A compass needle's hard steel pivot needs something to stand in, and the same piece must hold the dial to the case. From the dial's face at the centre, taken as z = 0, the dial is 0.6 mm thick and the case floor below it 0.8 mm. Both have a 3.1 mm hole, and the floor is countersunk at 90 degrees to 4 mm underneath, where nothing may stand proud. The pivot's 2.02 mm shank is pressed in from above and reaches down to the underside. The needle's hub swings overhead, no lower than z = 3.8. In use the pivot carries only the needle's 0.012 N. The piece should disappear against a black dial and must not attract the needle. Make 20,000 a year.

I make this as a hollow rivet, so that one piece clamps the dial and holds the pivot. It is turned from C260 brass, which is non-magnetic and soft enough to flare, and it is blackened to match the dial.

The collar is 4 mm across and 1 mm high. It overlaps the 3.1 mm hole all round and stays at least 2.8 mm below the hub. The tail is 3 mm in diameter with a 0.5 mm wall. It passes through the 1.4 mm of dial and floor, and is flared into the countersink until it is flush.

The bore is reamed to 2.0 mm, a stock size, which gives the 2.02 mm shank 0.02 mm of interference. The collar lengthens the bore to 2.4 mm, more than the shank's diameter, so the pivot is guided upright. Turning and reaming in one chucking keeps bore and tail concentric.

CAD program (CadQuery, mm):

```python
"""Pivot foot."""

import cadquery as cq

CASE_T = 0.8
DIAL_T = 0.6
DIAL_Z = CASE_T
FOOT_Z = DIAL_Z + DIAL_T
FOOT_COLLAR, FOOT_TAIL_D, FOOT_SINK_D, FOOT_BORE = (4, 1), 3, 4, 2  # a hollow rivet, flush with the underside

bore, tail, sink, collar = FOOT_BORE / 2, FOOT_TAIL_D / 2, FOOT_SINK_D / 2, FOOT_COLLAR[0] / 2
foot = (
    cq.Workplane("XZ")
    .polyline([(bore, -FOOT_Z), (sink, -FOOT_Z), (tail, sink - tail - FOOT_Z), (tail, 0), (collar, 0),
               (collar, FOOT_COLLAR[1]), (bore, FOOT_COLLAR[1])])
    .close()
    .revolve(360, (0, 0), (0, 1))
)

result = foot
```
